- Closes the inner end of a drone's removable left wing and takes the screw that holds the wing on.
- Datum: x from the centreline, y aft of the leading edge, z above the chord plane; mm.
- It lies between the fuselage fairing at x 72 and the wing's end at x 73.5, and follows the wing section, chord 222.
- An M4 x 12 thumbscrew comes from inside the fuselage at y 20, z 3, through a plywood frame whose outer face is at x 36. The way to it through the fairing is 12.3 wide.
- Tubes that pass: 10 at y 56, z 5.1; 4 at y 118, z 2.5.
- A connector body, 17 x 8, passes at y 39, z 4; its flange bears on the outboard face.
- Finger torque of 0.3 N m gives a pull of about 375 N; a 10 g landing adds about 40 N.
- The screw is undone at every trip. 2,000 a year.

A thread used at every trip shouldn't be cut in plastic, so a steel M4 nut is moulded into the part. PA6 is tough enough to hold it, and injection moulding makes plate and boss in one piece.

The boss reaches 36 mm inward to the plywood frame, so the screw clamps hard material and never squeezes the foam fairing. It is 11 mm across at the tip, grows by 0.7° of draft, and has a chamfered end to find its way in.

A 2.5 mm wall ahead of the nut takes the pull: 375 N from the fingers and 40 N from a landing, 415 N over about 26 mm², is 16 MPa. Behind the nut the bore narrows to 5.5 mm. That shoulder stops an entering screw from pushing the nut out, yet lets the screw's end pass.

The plate is 1.5 mm thick, with close holes for the tubes and connector and two windows that save weight.

The model, in CadQuery:

```python
"""Left root rib."""

import math
import cadquery as cq

HARD_DRAFT = 1  # degrees, on plastics
LEAD_IN = 0.4  # chamfer where one piece enters another
EDGE = 3  # thickness of every trailing edge
BAY_HALF = 36
SPAN = 1200
ROOT_X = 72
ROOT_CHORD = 222
TIP_CHORD = 168
TAPER = (ROOT_CHORD - TIP_CHORD) / (SPAN / 2 - ROOT_X)
FLAT_REAR, TOP_SLOPE, BELLY_SLOPE = 62, 8.5, 2  # the straight rear of the section
RIB = 1.5  # root rib's thickness
SPAR_Y = 56
SPAR_Z = 5.1
SOCKET_D = 10
REAR_SPAR_Y = 118
REAR_SPAR_Z = 2.5
REAR_SPAR_D = 4
LOCK_Y, LOCK_Z, LOCK_D, LOCK_WALL = 20, 3, 11, 2.5  # boss for the wing's thumbscrew, and the wall that its nut pulls against
LOCK_NUT = (7, 4, 3.2)  # ISO 4032 M4
LOCK_CORE = 5.5  # the boss's bore behind the nut
POWER_Y = 39
PORT_Z = 4
WING_PLUG = (17, 8)


def tan(degrees):
    return math.tan(math.radians(degrees))


def pin(plane, u, v, d, length, draft=0.5):
    """A core pin or peg that is d across at its tip."""
    cone = cq.Solid.makeCone(d / 2 + length * tan(draft), d / 2, length, plane.toWorldCoords((u, v, 0)), plane.zDir)
    return cq.Workplane(obj=cone)


def chord(x):
    return ROOT_CHORD - TAPER * (x - ROOT_X)


def aerofoil(x):
    """The wing's cambered section at x."""
    size = chord(x)
    front, sides = size - FLAT_REAR, []
    for side, slope, nose, (at, crown) in ((1, TOP_SLOPE, 0.043, (0.16, 0.12)), (-1, BELLY_SLOPE, 0.028, (0.1, 0.043))):
        rear = EDGE / 2 + FLAT_REAR * tan(slope)
        poles = [(0, 0), (0, nose * size), (at * size, crown * size), (0.7 * front, rear + 0.3 * front * tan(slope)), (front, rear)]
        sides.append([(y, side * z) for y, z in poles])
    top, belly = sides
    return (
        cq.Workplane("YZ", origin=(x, 0, 0))
        .bezier(top)
        .lineTo(size, EDGE / 2)
        .lineTo(size, -EDGE / 2)
        .lineTo(*belly[-1])
        .bezier(belly[::-1])
        .close()
        .val()
    )


def from_outside(x):
    """A plane beside the left half that faces the middle; its u and v are -y and z."""
    return cq.Plane(origin=(x, 0, 0), xDir=(0, -1, 0), normal=(-1, 0, 0))


def rib_plate():
    return cq.Workplane(obj=cq.Solid.makeLoft([aerofoil(ROOT_X), aerofoil(ROOT_X + RIB)], True))


def rib_boss():
    """Reaches through the fairing to the side frame, with a lead-in."""
    boss = pin(from_outside(ROOT_X + 0.5), -LOCK_Y, LOCK_Z, LOCK_D, ROOT_X + 0.5 - BAY_HALF, 0.7)
    return boss.edges("<X").chamfer(2 * LEAD_IN)


def rib_screw_hole():
    return cq.Workplane("YZ", origin=(BAY_HALF - 1, LOCK_Y, LOCK_Z)).circle(2.25).extrude(LOCK_WALL + 1)


def rib_nut_room():
    """The boss is moulded round the nut: a wall takes the thumbscrew's pull, and a shoulder its push."""
    seat = cq.Workplane("YZ", origin=(BAY_HALF + LOCK_WALL, LOCK_Y, LOCK_Z))
    return seat.polygon(6, 2 * LOCK_NUT[0] / math.sqrt(3)).extrude(LOCK_NUT[2])


def rib_window(face, y0, y1, top):
    """A window with rounded corners, from 1 below the chord line to top."""
    profile = cq.Sketch().rect(y1 - y0, top + 1).vertices().fillet(2).reset()
    return (
        cq.Workplane(face)
        .center(-(y0 + y1) / 2, (top - 1) / 2)
        .placeSketch(profile)
        .extrude(RIB + 2, taper=HARD_DRAFT)
    )


def rib_holes():
    """Formed from the wing's side. The boss's core pin ends on the nut."""
    face = from_outside(ROOT_X + RIB + 1)
    rounds = [pin(face, -y, z, d + 0.1, RIB + 1, 0.1) for y, z, d in ((SPAR_Y, SPAR_Z, SOCKET_D), (REAR_SPAR_Y, REAR_SPAR_Z, REAR_SPAR_D))]
    port = (
        cq.Workplane(face)
        .center(-POWER_Y, PORT_Z)
        .rect(*(v + 0.15 for v in WING_PLUG))
        .extrude(RIB + 2, taper=HARD_DRAFT)
    )
    windows = [rib_window(face, y0, y1, top) for y0, y1, top in ((66, 110, 12), (126, 165, 6))]
    bore = pin(face, -LOCK_Y, LOCK_Z, LOCK_CORE, face.origin.x - BAY_HALF - LOCK_WALL - LOCK_NUT[2], 2 * HARD_DRAFT)
    return [*rounds, port, *windows, bore]


rib = rib_plate().union(rib_boss())
for hole in [*rib_holes(), rib_nut_room(), rib_screw_hole()]:
    rib = rib.cut(hole)

result = rib
```
